Each end of an air cylinder in a motion platform must swing in two directions. This part is the middle piece of that joint. Origin: the crossing of both axes, in mm.
- First axis: two pillow block bearings of 30 bore, centred 122 to each side. Their inner rings reach 22.2 inward and 15.9 outward from there, and must locate the part sideways.
- Second axis, square to the first: a 25 pin in a pressed bush of 28 outside diameter and 25 length.
- The pin sits in a fork with a gap of 36.4, ears of 25 radius, and a bottom 40 from the pin. It swings ±28°. At the cylinder's foot the bottom is 62 from the pin instead, and is a plate that reaches 70 to each side along the first axis.
- The cylinder pushes with up to 9.8 kN, square to both axes in the middle position.
- Slow, endless swinging in an indoor hall.
- 216 a year.

The part is a shaft on two bearings with a cross hole in the middle, so it is turned, then milled and bored. The ends are 30 mm for the bearings. Shoulders 99.8 mm from the middle stop against their inner rings, and the whole is 284 long, 4 mm past each ring.

Between shoulders and hub the shaft is 40 mm. Beside the hub the moment is 4.9 kN × 94 mm = 461 N m, which gives 73 MPa. In 42CrMo4 that is comfortable for a load that reverses little but never rests.

The 28 mm bush hole would leave too little of a 40 mm shaft, so the hub grows to 56. It still clears the fork's bottom by 12 mm upright and about 6 mm at full swing. The 40 mm shaft beside it comes closer then: it passes the edge of that bottom by 3.6 mm. The edge of the foot's plate comes to 62 × cos 28° − 70 × sin 28° = 21.9 mm from the shaft's axis, which leaves 1.9 mm, so the shaft has no room to grow. Two flats, 36 apart, let the ears in with 0.2 mm on each side. They are 70 long, because at 28° of swing the ears slide along the shaft as well as the hub.

CAD program (CadQuery, mm):

```python
"""Trunnion."""

import cadquery as cq


def turned_round(profile, at):
    """The same profile, running down from a height."""
    return [(d, at - z) for d, z in reversed(profile)]


PILLOW_BORE = 30
PILLOW_Y = 122
PILLOW_LONG = 22.2  # from the bearing's centre to the long end of its inner ring
TRUNNION_D, TRUNNION_HUB, TRUNNION_HUB_L, TRUNNION_SHOULDER, TRUNNION_END = 40, 56, 56, PILLOW_Y - PILLOW_LONG, 142
TRUNNION_FLATS, TRUNNION_FLAT_L = 36, 70
TRUNNION_HALF = [(TRUNNION_HUB, TRUNNION_HUB_L / 2 - 8), (TRUNNION_D, TRUNNION_HUB_L / 2), (TRUNNION_D, TRUNNION_SHOULDER),
                 (PILLOW_BORE - 0.01, TRUNNION_SHOULDER), (PILLOW_BORE - 0.01, TRUNNION_END - 1), (PILLOW_BORE - 2, TRUNNION_END)]
PIN_BUSH_D = 28


def half_section(outside):
    """The section of a turned piece, to be revolved about z."""
    points = [(0, outside[0][1]), *[(d / 2, z) for d, z in outside], (0, outside[-1][1])]
    return cq.Workplane("XZ").polyline(points).close()


def symmetric(half):
    return turned_round(half, 0) + half


shaft = half_section(symmetric(TRUNNION_HALF)).revolve(360, (0, 0, 0), (0, 1, 0))

flat_x = (TRUNNION_FLATS + TRUNNION_HUB) / 2
flats = (
    cq.Workplane("XY")
    .pushPoints([(flat_x, 0), (-flat_x, 0)])
    .box(TRUNNION_HUB, TRUNNION_HUB, TRUNNION_FLAT_L)
)
pin_bore = cq.Workplane("YZ").circle(PIN_BUSH_D / 2).extrude(TRUNNION_FLATS, both=True)

result = shaft.cut(flats).cut(pin_bore)
```
